We need a small key between a servo's output gear and the potentiometer that reads its angle. Taking the common axis as datum, the gear has a pocket 5.2 x 4.0 mm with 1.2 mm corner radii, 1.8 deep, open downward. The potentiometer's shaft is 3 mm across with two flats 1.6 mm apart, parallel to the pocket's long side, and passes right through the key. The key goes into the gear first; then the gear is lowered blind over the shaft, and can still be turned by a few degrees to find it. Only the potentiometer's friction loads it, but any looseness shows up as an error in angle. Both neighbours are moulded, so expect some scatter in their sizes. Temperature is -20 to 60 C. We use 100,000 a year, and the operator shouldn't have to look which way up it is.

Lost motion is the only thing that can spoil this part, since the load is next to nothing. A plain close fit would be loose or jammed as the mouldings vary. So the plate clears both neighbours by 0.02 mm a side, and small round ribs take up the rest.

Four ribs inside grip the flats and six outside grip the pocket, each standing 0.04 mm into what it meets. Acetal gives way there without cracking. The plate is injection moulded and 1.8 mm thick, the full depth of the pocket.

A 0.4 mm chamfer round the opening acts as a funnel, so the gear can be turned until the flats drop in. The same funnel is on both faces, and the ribs stop short of each end, so either side may go up. The opening follows the shaft's round sides with 0.05 mm of clearance, which leaves the flats to set the angle.

The part in OpenSCAD (millimetres):

```openscad
/*
Drive plate. Keys the potentiometer's shaft to the output gear. A funnel finds the flats, and crush ribs inside and out leave no lost motion.
*/

$fn = 96;

LEAD_IN = 0.3;
SEAT = 0.02;
SLIP = 0.05;
CRUSH = 0.04;
CRUSH_R = 0.25;
POT_SHAFT_D = 3;
POT_FLATS = 1.6;
PLATE_L = 5.2;
PLATE_W = 4.0;
PLATE_T = 1.8;
PLATE_R = 1.2;
PLATE_RIB_PITCH = 1.6;
FUNNEL = 0.4;

sunk = 2 * (CRUSH_R - CRUSH);
eps = 0.01;

// The rounded plate, chamfered around both faces.
module blank() {
    c = LEAD_IN / 2;
    x = PLATE_L / 2 - SEAT - PLATE_R;
    y = PLATE_W / 2 - SEAT - PLATE_R;
    hull()
        for (i = [-1, 1], j = [-1, 1])
            translate([i * x, j * y, 0]) {
                cylinder(r = PLATE_R - c, h = PLATE_T);
                translate([0, 0, c])
                    cylinder(r = PLATE_R, h = PLATE_T - 2 * c);
            }
}

// Half the section of the shaft's hole, with a funnel at each end.
module funnel_profile(half) {
    mouth = half + FUNNEL + eps;
    polygon([
        [0, -eps],
        [mouth, -eps],
        [half, FUNNEL],
        [half, PLATE_T - FUNNEL],
        [mouth, PLATE_T + eps],
        [0, PLATE_T + eps]
    ]);
}

module shaft_hole() {
    intersection() {
        rotate_extrude()
            funnel_profile(POT_SHAFT_D / 2 + SLIP);
        rotate([90, 0, 90])
            linear_extrude(height = 2 * POT_SHAFT_D, center = true)
                for (side = [0, 1])
                    mirror([side, 0])
                        funnel_profile(POT_FLATS / 2 + SEAT);
    }
}

module rib(inset) {
    translate([0, 0, inset])
        cylinder(r = CRUSH_R, h = PLATE_T - 2 * inset);
}

module plate() {
    difference() {
        blank();
        shaft_hole();
    }
    for (i = [-0.5, 0.5]) {
        for (j = [-0.5, 0.5]) {
            translate([i * PLATE_RIB_PITCH, j * (POT_FLATS + sunk), 0])
                rib(FUNNEL);
            translate([i * (PLATE_L - 2 * PLATE_R - 2 * CRUSH_R), j * (PLATE_W - sunk), 0])
                rib(LEAD_IN);
        }
        translate([i * (PLATE_L - sunk), 0, 0])
            rib(LEAD_IN);
    }
}

plate();
```
